On a gear shaper's crank arm, oil must climb from a block low on the arm's side to a junction above its cover. Both stand on the arm and never move against each other. Sizes are in mm from the pipe's lower end: forward, inward and up.

- Lower end (0, 0, 0): the fitting opens upward.
- Upper end (111, 92, 314): the fitting opens downward.
- Both are compression fittings for 6 mm tube, which enters 8 mm and must be straight there.
- In the way: the arm's side at 11 inward, the cover's top at 218 up, and a frame on the cover at 103 inward. Screw heads 13 across and 8 high stand on the cover at (74, 24) and (143, 24).
- Keep 5 clear of all of these.
- Oil: ISO VG 68, up to 20 bar.
- The arm shakes at up to 1000 strokes/min.
- Make 20 a year.

Both ends ride on the same arm, so nothing has to flex and a bent steel tube will do. I use 6 x 1 mm tube. At 20 bar its wall sees 2 N/mm² x 5/(2 x 1) = 5 MPa.

The pipe first rises 71 mm. It then slants forward along the arm's side to make up the 111 mm, and rises again past the cover's edge. At 228 mm it turns inward over the cover, and at 92 inward it turns up to the junction. It stays 8 mm off the arm's side and 7 mm above the cover. Where it crosses the row of screws it passes between two heads, with more than 20 mm to each.

All four bends have a 12 mm radius, so one bending tool makes them. Two are 90 degrees and two are 56. The end legs stay straight for 65 and 74 mm, far more than the fittings need. The cut length is about 453 mm.

The model, in CadQuery:

```python
"""Oil pipe. X runs forward, Y inward and Z up from the arm's pivot; the pipe's lower end is at (732, -274, -86)."""

import cadquery as cq

SCREW_Y = 22
ARM_HALF = 263
UPPER_HALF = 141
BLOCK_W = 52
OIL_BLOCK = (36, 36, 22)
OIL_JUNCTION, JUNCTION_DROP = (32, 36, 22), 8
TUBE_D = 6
TUBE_WALL = 1
UNION_L = 20
ELBOW_H = 10
TUBE_IN = 8
JUNCTION_AT = (869, 248)
ARM_BLOCK_AT = (732, -116)
PIPE_KNEES, PIPE_BEND = (142, 60, -15), 12


def oil_pipe_route():
    top = cq.Vector(
        JUNCTION_AT[0] - OIL_JUNCTION[0] / 2 - ELBOW_H,
        SCREW_Y - UPPER_HALF - BLOCK_W - OIL_JUNCTION[2] / 2,
        JUNCTION_AT[1] - JUNCTION_DROP - (UNION_L - TUBE_IN),
    )
    foot = cq.Vector(
        ARM_BLOCK_AT[0],
        -ARM_HALF - OIL_BLOCK[2] / 2,
        ARM_BLOCK_AT[1] + OIL_BLOCK[1] / 2 + UNION_L - TUBE_IN,
    )
    over, upper, lower = PIPE_KNEES
    return [top, cq.Vector(top.x, top.y, over), cq.Vector(top.x, foot.y, over), cq.Vector(top.x, foot.y, upper),
            cq.Vector(foot.x, foot.y, lower), foot]


route = oil_pipe_route()
path = cq.Wire.makePolygon(route).fillet(PIPE_BEND)

result = (
    cq.Workplane("XY", origin=route[0].toTuple())
    .circle(TUBE_D / 2)
    .circle(TUBE_D / 2 - TUBE_WALL)
    .sweep(path)
)
```
